A tracked underwater robot has a lower chassis and a deck that is screwed onto it. This part is the chassis's half of each joint.

- Datum: the middle of the joint on the top face of a steel hollow beam. The beam is 100 mm wide with 15 mm corner radii; x runs across it, y along it.
- The deck's foot comes down flat on the part. It has two M16 threads at x = ±70, y = -15.
- The socket-head screws, stainless A4-80 with 24 mm heads, come from below and must pass beside the beam.
- Load per joint: 25 kN along x, reversing, and 17 kN of lift.
- It lives under water in grit, and the deck is taken off for repairs.
- 80 a year.

The screws stand 70 mm from the beam's middle while its side is at 50, so the pad has to reach out past both sides. A flat plate welded across the beam does this, 180 x 90 mm in S355, cut by laser with its holes.

Thickness comes from the lift. Each screw pulls 8.5 kN, and the beam's flat top ends 35 mm from its middle, so the lever is 35 mm. That makes 298 N m on a section of 90 x 16²/6 = 3,840 mm³, or 77 MPa. At 8 mm it would be four times that, near yield. I take 16 mm.

The holes are 17.5 mm, which gives each screw 0.75 mm of play each way. A welded chassis and a welded deck can stray by 2 mm or more, so pads and feet are held by screws in one jig until the welding is done and cold. A 24 mm head leaves 8 mm to the beam's side. The corners are rounded to 8 mm.

The load along x sets the finish. Friction has to hold the 25 kN, or the joint shifts to and fro in its holes and works the screws loose. An A4-80 M16 yields at 600 x 157 = 94 kN; tightened to 70% of that, two clamp with 132 kN, and the lift leaves 115 kN. Painted faces, with a friction of about 0.15, would hold 17 kN, which is 8 kN too little. So the pad's top stays free of paint: once the welding is done and cold, it is blasted and gets only 60 µm of zinc silicate primer. I ask the foot's designer for the same on its underside, in place of paint. The two primed faces together give 0.4 and hold 46 kN. The seats of the screw heads get the same primer alone, and the rest is painted.

The model, in OpenSCAD:

```openscad
// Chassis pad.
//
// Its top and the seats of the screw heads get zinc silicate primer and no paint: friction holds the joint.

$fn = 96;

CLEAR_M16 = 17.5;
PAD_LONG = 180;
PAD_W = 90;
PAD_T = 16;
PAD_R = 8;
PAD_BOLT_X = 70;
PAD_BOLT_Y = -15;
SIDES = [-1, 1];  // along x: one screw on each side of the beam

eps = 0.01;

module rectangle(long, wide, radius) {
    offset(r = radius)
        square([long - 2 * radius, wide - 2 * radius], center = true);
}

difference() {
    linear_extrude(height = PAD_T)
        rectangle(PAD_LONG, PAD_W, PAD_R);

    for (s = SIDES)
        translate([s * PAD_BOLT_X, PAD_BOLT_Y, -eps])
            cylinder(d = CLEAR_M16, h = PAD_T + 2 * eps);
}
```
